Our turbine mast travels in sections and is bolted together lying on trestles. This part is the foot of the middle section, 6.85 m above ground once the mast stands.

From the mast axis: the section's tube is 406.4 mm across with a 6.35 mm wall. Eight 12 mm gussets stand round it and reach 253 mm out, the first 22.5° from the hinge side. The flange comes down on a ring 524 mm across, with a 376 mm bore and sixteen tapped M20 holes on a 462 mm circle, the first at 11.25°. Washers are 37 mm. A cable runs up inside, 134 mm off the axis.

In a 60 m/s gust the joint carries 73 kN m; the bolts are tightened to 130 kN. Expect 20 years of rain and frost. We need 300 a year.

The joint has to pass 73 kN m from a narrow tube to a wider one. The worst bolt gets 4 × 73 / (16 × 0.462) = 40 kN, well under its 130 kN preload, so the joint stays shut.

That bolt sits 28 mm outside the tube. On an 80 mm strip of 35 mm plate it gives 40,000 × 28 / (80 × 35² / 6) = 69 MPa, before the gussets help. S355 carries this easily and welds well.

The ring is 524 mm across, to match its seat. Sixteen 22 mm holes let M20 bolts pass in spite of small errors between two separately drilled sections. Two fall between each pair of gussets, and their washers clear the tube by 9 mm, which leaves room for its weld. The 376 mm bore leaves a ledge inside the tube and passes the cable freely.

The blank is plasma cut. Facing and drilling wait until the tube is welded on, because the weld pulls the plate out of flat and a tilted face would lean the mast.

The model, in OpenSCAD:

```openscad
// Lower step flange.

$fn = 96;

FOOT_D = 508;
MIDDLE_D = 406.4;
STEP_T = 35;
STEP_LIP = 8;
PLATE_BREAK = 0.5;
STEP_LEDGE = 15;
LOWER_STEP_PCD = 462;
STEP_BOLTS = 16;
CLEAR_M20 = 22;

eps = 0.1;

// Places spaced evenly about z, each with its x outward.
module around(count, radius = 0, z = 0, start = 0) {
    for (k = [0 : count - 1])
        rotate([0, 0, start + 360 * k / count])
            translate([radius, 0, z])
                children();
}

// Flat ring with all four edges chamfered by edge_break.
module ring(outside, bore, height, edge_break) {
    ro = outside / 2;
    ri = bore / 2;
    c = edge_break;
    rotate_extrude($fn = 360)
        polygon([
            [ri + c, 0], [ro - c, 0],
            [ro, c], [ro, height - c],
            [ro - c, height], [ri + c, height],
            [ri, height - c], [ri, c]
        ]);
}

module step_holes(pcd, z = 0) {
    around(STEP_BOLTS, pcd / 2, z, 180 / STEP_BOLTS)
        children();
}

tube_below = FOOT_D;
tube_above = MIDDLE_D;
pcd = LOWER_STEP_PCD;
hole = CLEAR_M20;

difference() {
    ring(tube_below + 2 * STEP_LIP, tube_above - 2 * STEP_LEDGE, STEP_T, PLATE_BREAK);
    step_holes(pcd, -eps)
        cylinder(d = hole, h = STEP_T + 2 * eps);
}
```
